At each end of a fuel cell stack, a live copper collector must be kept off the metal end plate. Take the middle of the cells as datum.

The collector is 250 × 76 × 1 mm, with a 24 mm wide tab that rises past the end plate's top edge, 49.5 mm up. Six 5 mm tie rods in 6 mm sleeves pass at x = 0 and ±120, y = ±28. A 3 mm probe passes the middle at one end. Gas ports lie at (100, 12) and (−100, −12) at one end, and mirrored at the other. Each port has an O-ring of 10 mm bore and 5 mm cord, lying between end plate and cells and passing through the collector.

The stack gives up to 140 V in damp air, and is clamped with 9.6 kN. The casing is 257 mm wide inside. Two stacks an aircraft, so 120 pieces a year.

The sheet has three jobs: insulate, carry the clamping force, and form part of the seal round the gas ports.

PET resists damp and stands the 0.5 MPa of clamping pressure. It is laser-cut from 3 mm sheet. That thickness sets the creepage where it is shortest, at the rod holes, where the collector's edge lies right over the insulator's. It also sets the seal: 3 mm here and 1 mm of collector make a 4 mm gland, so the 5 mm cord is squeezed by 20%.

The outline is 254 × 91 mm. It stands 2 mm past the collector at the sides and 4 mm below, and rises behind the tab to 0.5 mm under the end plate's top.

Rods and probe get 6.2 mm holes. The port holes are 20.2 mm, to hold the O-rings from outside. There are four of them, though each end uses two. That way one piece fits both ends, whichever face is turned to the cells.

CAD program (CadQuery, mm):

```python
"""Stack insulator. It rises to the end plate's top, behind the collector's tab."""

import cadquery as cq

CASE_FLOOR = -282
SHEET_T = 1.5
END_H = 106
END_Z = CASE_FLOOR + SHEET_T + END_H / 2
END_TOP = END_Z + END_H / 2
PACK_W, PACK_H, PACK_Z = 250, 76, -224
INSULATOR_T = 3
RODS = [(x, z) for x in (-120, 0, 120) for z in (-28, 28)]
PORTS = [(100, 12), (-100, -12)]  # hydrogen in, purge out
ROD_HOLE = 6.2
PORT_RING = (10, 5)

FILTER_H = END_TOP - PACK_Z - PACK_H / 2

foil = (
    cq.Workplane("XY", origin=(0, -PACK_H / 2 - 4, 0))
    .box(PACK_W + 4, PACK_H + FILTER_H + 3.5, INSULATOR_T, centered=(True, False, False))
    .edges("|Z")
    .fillet(2)
    .faces(">Z")
    .workplane(origin=(0, 0, 0))
    .pushPoints([(0, 0), *RODS])
    .hole(ROD_HOLE)
    .pushPoints([(s * x, z) for x, z in PORTS for s in (-1, 1)])
    .hole(PORT_RING[0] + 2 * PORT_RING[1] + 0.2)  # insulator and collector are the O-rings' glands
)

result = foil
```
